Each robot's gripper has three stiff fingers that need soft ends to take chessmen by the waist, which makes 60,000 ends a year. With the claw open, a finger's end is 2.2 mm thick radially and 3 mm wide, centred 20.3 mm from the claw's axis, and closing moves it 12 mm inward; the men's waists are 10.6 to 14 mm across, under a bead that swells to 2 mm proud over the next 1.6 mm of height. Neighbouring men come within 24.2 mm of the axis, the grip is 1.3 N a finger and 2.5 N at most while all three share it, or about 7.5 N on one that a child's finger stops alone.

A bare finger closes only to 19.2 - 12 = 7.2 mm from the axis, while a pawn's waist is 5.3 mm in radius. So the end needs a lip that reaches inward. Mine comes to about 15.5 mm when open and could close to 3.5 mm, which leaves travel in hand for every man.

The lip is 1.6 mm thick, as high as the step under the bead, so it hooks beneath it and the man hangs on its shape as well as on friction. It fans out to 8 mm at its inner edge, over the rounded corners, which is slightly hollow to centre the stem. Outward the tip ends at 22.3 mm, 1.9 mm short of the nearest neighbour.

TPU is soft on the men and on fingers, and moulds in one shot. A pocket 4.7 mm deep slips over the finger's end and is bonded there, with walls of about 0.8 mm. The core of the mould forms it.

The part in build123d (millimetres):

```python
"""Finger tip. A soft boot with a fan-shaped lip that hooks under a man's collar."""

import math
from build123d import *

FINGER_T = 3
FINGER_TIP = (20.3, -94)
TIP_REACH = 15.5


def level(z):
    return Plane.XY.offset(z)


def rounded(w, h, r, at=(0, 0)):
    with BuildSketch() as sketch, Locations(at):
        RectangleRounded(w, h, r) if r else Rectangle(w, h)
    return sketch.sketch


def outline(*corners):
    """A polygon of (x, y) and (x, y, radius) corners; a radius shrinks to what its two sides allow."""
    points, runs = [Vector(*c[:2]) for c in corners], []
    for k, corner in enumerate(corners):
        here = points[k]
        a, b = points[k - 1] - here, points[(k + 1) % len(points)] - here
        if len(corner) == 2:
            runs.append([here])
            continue
        half = math.radians(a.get_angle(b)) / 2
        room = [side.length * (0.48 if len(other) == 3 else 0.96) for side, other in ((a, corners[k - 1]), (b, corners[(k + 1) % len(points)]))]
        reach = min(corner[2] / math.tan(half), *room)
        a, b = a.normalized(), b.normalized()
        runs.append([here + a * reach, here + (a + b).normalized() * (reach * (1 - math.sin(half)) / math.cos(half)), here + b * reach])
    edges = []
    for run, following in zip(runs, runs[1:] + runs[:1]):
        edges += [Edge.make_three_point_arc(*run)] if len(run) == 3 else []
        edges.append(Edge.make_line(run[-1], following[0]))
    face = Face(Wire(edges))
    return face if face.normal_at().Z > 0 else -face


def pad(sketch, plane, height, draft=0.0, edge=0):
    """The sketch extruded from the plane, either way; it narrows by the draft, and its far edge is rounded."""
    way, face = plane.z_dir * math.copysign(1, height), (plane * sketch).faces()[0]
    face = face if face.normal_at().dot(way) > 0 else -face
    solid = Solid.extrude_taper(face, face.normal_at() * abs(height), draft) if draft else Solid.extrude(face, way * abs(height))
    if edge:
        solid = solid.fillet(edge, max(solid.faces(), key=lambda f: f.center().dot(way)).edges())
    return solid


def block(x0, x1, y0, y1, z0, z1):
    return Solid.make_box(x1 - x0, y1 - y0, z1 - z0, Plane((x0, y0, z0)))


tx, tz = FINGER_TIP
with BuildPart() as tip:
    add(pad(outline((tx + 2, -2.3, 0.6), (tx + 2, 2.3, 0.6), (tx - 1.6, 2.6), (TIP_REACH - 0.3, 4.4, 0.5), (TIP_REACH + 0.3, 0, 5), (TIP_REACH - 0.3, -4.4, 0.5),
                    (tx - 1.6, -2.6)), level(tz), 1.6))
    add(pad(rounded(3.9, 4.6, 0.6, (tx, 0)), level(tz + 1), 4.6))
    add(block(tx - 1.1, tx + 1.1, -FINGER_T / 2, FINGER_T / 2, tz + 0.9, tz + 7), mode=Mode.SUBTRACT)

result = tip.part
```
